To drop its bait, a drone pulls a pin sideways by 12 mm, and this crank turns a servo's swing into that stroke. The servo swings 60 degrees, stalls at 1.18 N m and has a spline of 25 teeth, 5.9 mm across and 4.1 long, with an M3 thread in its end. A flat link, 2 mm thick with a 4.2 mm eye, leads to the pin, leaning 20 degrees to the pin's path at both ends of the swing; it runs 0.3 mm in front of the crank, and a fixed rib beyond it stops it from coming off. Normal pull is 12 N, but a jammed pin can stall the servo. Sand and salt water get in, and nobody will grease it. The yearly need is 3,000.

A swing of 60 degrees, taken evenly to both sides of the middle, gives 2 x r x sin 30 = r, so the arm has a radius of 12 mm. The normal 12 N then takes at most 0.15 N m.

The stalled servo sets the strength: 1.18 / 0.012 = 98 N square to the arm. At the open end the link pulls 50 degrees askew of that, so the peg sees 98 / cos 50 = 152 N. It is 4 mm thick, and with the link's middle 1.3 mm from its root that bends it to about 32 MPa. Acetal bears some 60, slides dry on metal and doesn't swell in water, so there is no separate bush.

The peg is moulded on and stands 2.1 mm out, just short of the link's far face, so the rib can lie close. The arm is 2.5 mm thick and tapers toward the peg. A 9 mm hub behind it holds the spline, and a 1.5 mm web at its end takes the M3 screw. It all draws one way, without slides.

CAD program (CadQuery, mm):

```python
"""Release crank. Origin on the servo's axis at the outer face, the arm along x"""

import math
import cadquery as cq

DRAFT = 1
RELEASE_SERVO = (38.6, 18.8, 10, 24.9, 54, (48, 10), 3.2, 9.4, 13, 1.5, 5.9, 4.1, 25)
CRANK_R = 12
CRANK_Y = 6.2
LINK_Y = 3.9
PEG_D = 4
CRANK_TIP = 3.4
HUB_R = 4.6


def spline_section(d, teeth):
    """The serrated section of a servo's output."""
    points = []
    for k in range(2 * teeth):
        r, a = d / 2 - 0.25 * (k % 2), math.pi * k / teeth
        points.append((r * math.cos(a), r * math.sin(a)))
    return points


spline, high, teeth = RELEASE_SERVO[10:]

# the arm's flanks are tangent to both of its round ends
c = (HUB_R - CRANK_TIP) / CRANK_R
s = math.sqrt(1 - c**2)
arm = (
    cq.Workplane("XY")
    .moveTo(HUB_R * c, HUB_R * s)
    .lineTo(CRANK_R + CRANK_TIP * c, CRANK_TIP * s)
    .threePointArc((CRANK_R + CRANK_TIP, 0), (CRANK_R + CRANK_TIP * c, -CRANK_TIP * s))
    .lineTo(HUB_R * c, -HUB_R * s)
    .threePointArc((-HUB_R, 0), (HUB_R * c, HUB_R * s))
    .close()
    .extrude(-2.5)
)
hub = cq.Workplane("XY", origin=(0, 0, -1 - high)).circle(9 / 2).extrude(high, taper=-DRAFT)
peg = cq.Workplane("XY", origin=(CRANK_R, 0, -1)).circle(PEG_D / 2).extrude(CRANK_Y - LINK_Y - 0.2 + 1)

# 25-tooth servo spline
socket = cq.Workplane("XY", origin=(0, 0, -1.5)).polyline(spline_section(spline, teeth)).close().extrude(-high)
screw = cq.Workplane("XY").circle(1.6).extrude(-2)

result = arm.union(hub).union(peg).cut(socket).cut(screw)
```
